This arm carries the measuring and scribing edge of a height gauge. A loop 9.2 mm wide pulls its 9 x 9 mm shank up against a flat foot, whose underside is the datum. The loop covers the foot from 16.5 mm inside its outer end to 1.5 mm beyond, and hangs 12 mm below the datum. The gauge's base begins 29 mm inside that end. At the lowest setting the surface plate is 14.5 mm below the datum, and the edge must then touch it. The edge is a carbide blade, 11 x 9 x 1.5 mm, with its end ground to 30°. It must reach at least 40 mm past the loop and takes 4 N of sideways drag. 3,000 a year; workshop air and oily hands.

The loop hangs lower than the shank, so a straight bar would leave the edge above the plate. The scriber therefore steps down: the shank is straight for 48 mm, then a head carries the blade with its face 14.5 mm below the shank's top. The loop then stays 2.5 mm off the plate.

It is milled from C45 steel, hardened, ground and nickel-plated. The blade is brazed on before the shank is ground true to it. It sits against a 0.5 mm step, and the steel behind it stands 1 mm higher, so only carbide touches the plate.

Overall length is 76 mm, which puts the edge 48 mm past the loop. With 4 N there, the 9 mm square shank bends 4 x 48³ / (3 x 210,000 x 547) = 0.001 mm. The top slopes at 30° to the nose, in line with the blade's end, so the user sees the line being scribed.

CAD program (FreeCAD, mm):

```python
"""Scriber."""

from math import radians, tan
import FreeCAD as App
import Part
from FreeCAD import Vector

SHANK = 9
SCRIBER_L = 76
CRANK_AT = 48
SCRIBER_DROP = 14.5
BEVEL = 30
TIP_L = 11
TIP_T = 1.5
LAND = 0.4


def on_bevel(z):
    """The point of the scriber's sloping face at that height; the shank's top is z = 0."""
    return SCRIBER_L - (z + SCRIBER_DROP) / tan(radians(BEVEL)), z


TIP_TOP, HEAD_Z = TIP_T - SCRIBER_DROP, 1 - SCRIBER_DROP

nose = on_bevel(TIP_TOP + LAND)
profile = [
    (0, 0), (0, -SHANK), (CRANK_AT, -SHANK), (CRANK_AT, HEAD_Z),
    (SCRIBER_L - TIP_L, HEAD_Z), (SCRIBER_L - TIP_L, TIP_TOP),
    (nose[0], TIP_TOP), nose, on_bevel(0), (0, 0),
]
outline = Part.makePolygon([Vector(x, SHANK / 2, z) for x, z in profile])
scriber = Part.Face(outline).extrude(Vector(0, -SHANK, 0))

result = scriber
Part.show(result)
```
